A small motor in a toy gearbox turns its first gear through this pinion at up to 9,000 rpm, with about 1.5 mN m at a stall. The motor's knurled 2 mm shaft ends 9 mm above its front face, and the boss round it stands 1.6 mm high. The mating gear has 32 teeth of module 0.5, 20° pressure angle and a profile shift of -0.4. It runs 10 mm from the motor's axis, between 2 and 4 mm above the face, and must turn at a quarter of the motor's speed. The gearbox lid closes the room 10.2 mm above the face. Five go into each toy, 500,000 a year, and they run in grease.

A quarter of the speed from 32 teeth means 8 teeth. So few would be thin at the root, so the profile is shifted by +0.4; the gear's -0.4 keeps the centres at 10 mm.

At a stall the teeth see only 1.5 mN m / 2 mm = 0.75 N. Moulded acetal carries that and runs well in grease.

The grip on the shaft sets the length. The gear needs 2 mm of teeth, but the pinion is 8 mm long, so that a bore of 1.92 mm, 7.1 mm deep with its chamfer, holds the 2 mm shaft, whose end has a 0.2 mm chamfer too, over 6.6 mm. The bore is blind: pressed on until the shaft meets its floor, the pinion stands 1.9 mm above the motor's face, clear of the boss, and ends 0.3 mm under the lid. A 0.3 mm chamfer leads the shaft in. About 0.6 mm of wall is left under the tooth roots.

The model, in CadQuery:

```python
"""Motor pinion. It is pressed on until the shaft meets the floor of its bore.
Its underside lies on z = 0, which is 1.9 mm above the motor's front face; the bore opens there."""

from math import acos, cos, degrees, pi, radians, sin, tan
import cadquery as cq

LEAD = 0.3  # lead-in chamfers


def polar(r, angle):
    return r * cos(radians(angle)), r * sin(radians(angle))


MODULE = 0.5
PINION_Z = 8
SHIFT = 0.4
MOTOR_SHAFT, PINION_AT = 9, 1.9  # the end of the motor's shaft, and the underside of its pinion


def teeth(module, count, shift):
    """Involute teeth of 20 degrees as a closed profile."""
    pitch_r, press = module * count / 2, radians(20)
    base, root, tip = pitch_r * cos(press), pitch_r - module * (1.25 - shift), pitch_r + module * (0.95 + shift)

    def half(r):
        roll = acos(base / max(r, base))
        return degrees((pi / 2 + 2 * shift * tan(press) - 0.1) / count + tan(press) - press - tan(roll) + roll)

    profile = cq.Workplane("XY")
    for k in range(count):
        at = 360 * k / count
        up, down = ([polar(r, at + way * half(r)) for r in (root, (root + tip) / 2, tip)] for way in (-1, 1))
        profile = profile.lineTo(*up[0]) if k else profile.moveTo(*up[0])
        profile = profile.threePointArc(up[1], up[2]).lineTo(*down[2]).threePointArc(down[1], down[0])
    return profile.close()


bore_r, bore_depth = 1.92 / 2, MOTOR_SHAFT - PINION_AT
bore = (
    cq.Workplane("XZ")
    .polyline([(0, 0), (bore_r + LEAD, 0), (bore_r, LEAD), (bore_r, bore_depth), (0, bore_depth)])
    .close()
    .revolve(360, (0, 0, 0), (0, 1, 0))
)

pinion = teeth(MODULE, PINION_Z, SHIFT).extrude(8).cut(bore)

result = pinion
```
